In a servo motor's holding brake, this hub passes up to 18 N m from a moulded friction disc to the shaft while letting the disc slide a few tenths of a millimetre along it. Taking the shaft's shoulder as zero, the seat is 16.96 mm in diameter, a retaining ring sits in a groove that starts at 14 mm, and a 5 mm wide key, 12 mm long with round ends, is centred at 7 mm and stands 2 mm proud. The disc's driving web lies from 5.8 to 8.8 mm and will be shaped to suit the hub; two steel plates that do not turn surround the hub, with bores of 40 mm from 2 to 4.8 mm and 38 mm from 9.8 to 14.6 mm. Production is 6,000 a year, and the place is dry.

The moulded disc is the weak partner, so the hub spreads the torque over many teeth on the largest diameter that fits. With 22 teeth of module 1.5 it is 36 mm across and clears the 38 mm plate by 1 mm all round. The force at the 16.5 mm pitch radius is 18 / 0.0165 = 1,090 N, or 50 N a tooth when all share it.

The teeth run straight through the full 14 mm, so they can be hobbed and the disc slides freely. The length fills the space between shoulder and ring.

The key carries 18 / 0.0085 = 2.12 kN on about 7 × 2 mm, 151 MPa, which suits C45 without heat treatment. The keyway is broached 2.3 mm deep in the 17 mm bore and leaves about 3.5 mm to the tooth roots. Both ends have 0.5 mm chamfers.

The model, in CadQuery:

```python
"""Brake hub."""

import math
import cadquery as cq

LEAD_IN = 0.5
MODULE = 1.5
HUB_SEAT = 17
HUB_KEY = (5, 12, 3, 2.3, 5)
HUB_L = 14
HUB_TEETH = 22


def polar(radius, angle):
    return radius * math.cos(math.radians(angle)), radius * math.sin(math.radians(angle))


def gap_flank(teeth, shift=0.0, play=0.0, count=5):
    """Points on one flank of a tooth gap on +X, from the base circle outward: 20 degree involute of MODULE; play widens the gap."""
    pitch, pressure = MODULE * teeth / 2, math.radians(20)
    base, tip = pitch * math.cos(pressure), pitch + MODULE * (1.2 + shift)
    involute = lambda a: math.tan(a) - a
    at_pitch = (math.pi * MODULE / 4 - shift * MODULE * math.tan(pressure) + play / 2) / pitch
    spread = lambda r: math.degrees(at_pitch - involute(pressure) + involute(math.acos(base / r)))
    return [polar(r, spread(r)) for r in (base + (tip - base) * (k / count) ** 1.5 for k in range(count + 1))]


def gear_gap(teeth, width, shift=0.0, play=0.0):
    flank, root = gap_flank(teeth, shift, play), MODULE * (teeth / 2 - 1.25 + shift)
    other = [(x, -y) for x, y in reversed(flank)]
    start = (root + 0.3, flank[0][1] * 0.9)
    return (
        cq.Workplane("XY")
        .moveTo(*start)
        .lineTo(*flank[0])
        .spline(flank[1:], includeCurrent=True)
        .lineTo(*other[0])
        .spline(other[1:], includeCurrent=True)
        .lineTo(start[0], -start[1])
        .threePointArc((root, 0), start)
        .close()
        .extrude(width)
    )


def keyway(key, bore, width):
    """A DIN 6885 keyway in a hub, on +X."""
    return cq.Workplane("XY").box(bore / 2 + key[3], key[0], width, centered=(False, True, False))


tip = MODULE * (HUB_TEETH + 2)
gap = gear_gap(HUB_TEETH, HUB_L).val()
gaps = (
    cq.Workplane("XY")
    .polarArray(0, 180 / HUB_TEETH, 360, HUB_TEETH)
    .eachpoint(lambda loc: gap.moved(loc))
)
hub = (
    cq.Workplane("XY")
    .circle(tip / 2)
    .circle(HUB_SEAT / 2)
    .extrude(HUB_L)
    .edges("%CIRCLE")
    .chamfer(LEAD_IN)
    .cut(gaps)
    .cut(keyway(HUB_KEY, HUB_SEAT, HUB_L))
)

result = hub
```
